Grip for the feet of a 45 g desk robot. It walks by shuffling: one foot bears about two thirds of the weight and must stay put while the other slides ahead. Smooth tabletops, dry rooms.

The foot's underside is flat painted resin. From the point under the ankle, x outward and y rearward, its corners with their radii are (0.3, −13.6, r1), (6.8, −13.4, r0.8), (7.6, −6.0, r0.5), (12.0, −5.6, r1.5), (12.0, 0.4, r1.5), (7.8, 1.4, r0.5), (7.2, 11.0, r1.5), (−2.2, 11.0, r1.5), (−1.6, 2.0, r0.5), (−3.8, 1.0, r1.5), (−3.8, −5.8, r2) and (−0.6, −6.2, r0.5).

The other foot is its mirror image. The grip may add up to 0.8 mm to the height and must not show from above. 40 pieces a year, for both feet together.

Natural rubber grips a smooth table well, and at 0.44 N the pressure on it is tiny. So a plain flat sheet is enough, with no tread.

The sheet is 0.5 mm thick. That keeps the robot low, and the foot still tips crisply onto its edge when the weight shifts.

The outline follows the foot's, 0.2 mm inside it all round. The rubber stays hidden from above, and a sole glued on 0.2 mm out of place still does not overhang, where it could catch or peel as the foot slides.

A laser cuts this outline straight from sheet, so 40 pieces a year need no cutting die. Both faces are alike, so the same piece turned over fits the other foot. The whole face is glued.

CAD program (CadQuery, mm):

```python
"""Sole."""

import cadquery as cq

SOLE_T = 0.5
FOOT = [(0.3, -13.6, 1), (6.8, -13.4, 0.8), (7.6, -6.0, 0.5), (12.0, -5.6, 1.5), (12.0, 0.4, 1.5), (7.8, 1.4, 0.5), (7.2, 11.0, 1.5), (-2.2, 11.0, 1.5),
        (-1.6, 2.0, 0.5), (-3.8, 1.0, 1.5), (-3.8, -5.8, 2), (-0.6, -6.2, 0.5)]


def outline(points, inset=0.0):
    """A polygon; a third number at a corner rounds it."""
    corners = [p[:2] for p in points]
    sketch = cq.Sketch().polygon(corners + corners[:1])
    for u, v, r in (p for p in points if len(p) > 2):
        sketch = sketch.reset().vertices(cq.selectors.NearestToPointSelector((u, v, 0))).fillet(r)
    if inset:
        sketch = sketch.reset().wires().offset(-inset, mode="i")
    return sketch.reset()


def sole_outline():
    return outline(FOOT, 0.2)


result = (
    cq.Workplane("XY")
    .workplane(offset=-SOLE_T / 2)
    .placeSketch(sole_outline())
    .extrude(SOLE_T)
)
```
